- Keeps a rotary air joint from turning with the spindle it rides on, in a placement head's lift carriage. It must not push the joint sideways or endways.
- Datum: spindle axis, at the joint's upper face; x across, y up along the axis, h outward.
- The joint, 20 mm in diameter and 20.5 mm long, carries a pin at x −7.9, h 0: 3.5 mm in diameter and 3.5 mm long, then a 5.5 mm head. A bush flange, 12 mm in diameter, stands 1 mm above the joint's face.
- Fixing: an M2.5 thread at x −10, y −25, in a flat at h 16 that spans y −28 to −22.
- Keep clear of the 8 mm spindle, and of a 7 mm spring along x −16.5, h 13.
- Seal drag: up to 0.012 N m.
- Number needed: 800 a year.

The force is tiny: 0.012 N m at 7.9 mm is 1.5 N. What matters is that the stay holds the joint in one direction only, so it ends in a fork around the pin.

The slot is 3.8 mm wide for the 3.5 mm pin and open toward the spindle, leaving the joint free sideways. The 1.5 mm sheet sits between bush flange and pin head with 0.5 mm of float on each side, leaving it free endways too.

One bend does the rest: a flat arm from the M2.5 screw runs along above the joint, then a leg drops to the pin. The leg is 6.9 mm wide, 0.8 mm from the spindle and 1.3 mm from the spring. Only at the screw does the arm widen, to give the hole an edge. One screw does not set the arm square: the leg is 28 mm from it, and a swing of 1.3° toward the spindle would take up the 0.65 mm between the slot's end and the pin, and push the joint sideways. So the screw is tightened once joint and spindle are in, with a flat 0.8 mm feeler between leg and spindle, across the slot's mouth. Laser cut and bent S355 costs little and is stiff enough.

The model, in build123d:

```python
"""Joint stay. The solid's origin lies at x 0, y 3, h 17.5 from the brief's datum; its z is h."""

from build123d import *

SPINDLE_Z = 31
CLEAR_M25 = 2.9
SLIDE_Y = 64
PLATE_T = 6
LOWER_Z = 47
STAY_SCREW_X = -10
SHEET_T = 1.5
JOINT_Y = 71.5
JOINT_L = 20.5
JOINT_END = JOINT_Y + JOINT_L
BUSH_FLANGE_T = 1
JOINT_SCREW_R, JOINT_FLOAT = 7.9, 0.5
TORQUE_PIN_L = BUSH_FLANGE_T + SHEET_T + 2 * JOINT_FLOAT
FORK_W = 3.8
STAY_X, STAY_FOOT_X = (-11.7, -4.8), -13
STAY_Y = JOINT_END + TORQUE_PIN_L - JOINT_FLOAT


def outline(corners):
    """A closed outline through (x, y) or (x, y, radius), as a face."""
    with BuildSketch() as sketch:
        Polygon(*[c[:2] for c in corners], align=None)
        for x, y, radius in (c for c in corners if len(c) > 2):
            fillet(sketch.vertices().sort_by_distance((x, y, 0))[0], radius)
    face = sketch.face()
    return face if face.normal_at().Z > 0 else -face


def fold(x0, x1, t):
    """A quarter bend with an inside radius of t: from a sheet whose top is z = 0, down into a leg whose outside is y = 0."""
    with BuildPart() as bend:
        with BuildSketch(Plane.YZ.offset(x0)):
            with Locations((-2 * t, -2 * t)):
                Circle(2 * t)
                Circle(t, mode=Mode.SUBTRACT)
                Rectangle(2 * t, 2 * t, align=(Align.MIN, Align.MIN), mode=Mode.INTERSECT)
        extrude(amount=x1 - x0)
    return bend.part


def stay_faces():
    """Top and leg of the joint stay; y = 0 is the outside of the leg."""
    (x0, x1), root = STAY_X, -2 * SHEET_T
    start, drop = SLIDE_Y - STAY_Y, SPINDLE_Z - LOWER_Z - SHEET_T
    foot, half, throat = start + PLATE_T, FORK_W / 2, -JOINT_SCREW_R - JOINT_FLOAT - FORK_W / 2
    with BuildSketch() as top:
        add(outline([(STAY_FOOT_X, start, 1), (x1, start, 1), (x1, root), (x0, root), (x0, foot + 3), (STAY_FOOT_X, foot)]))
        with Locations((STAY_SCREW_X, start + PLATE_T / 2)):
            Circle(CLEAR_M25 / 2, mode=Mode.SUBTRACT)
    with BuildSketch() as leg:
        add(outline([(x0, drop - 2 * half, 1), (x1, drop - 2 * half, 0.5), (x1, drop - half, 0.5), (throat, drop - half, 1.5), (throat, drop + half, 1.5), (x1, drop + half, 0.5),
                     (x1, root), (x0, root)]))
    return top.face(), leg.face()


top, leg = stay_faces()
with BuildPart() as stay:
    extrude(top, -SHEET_T)
    add(fold(*STAY_X, SHEET_T))
    extrude(Plane.XZ * leg, SHEET_T, dir=(0, -1, 0))

result = stay.part
```
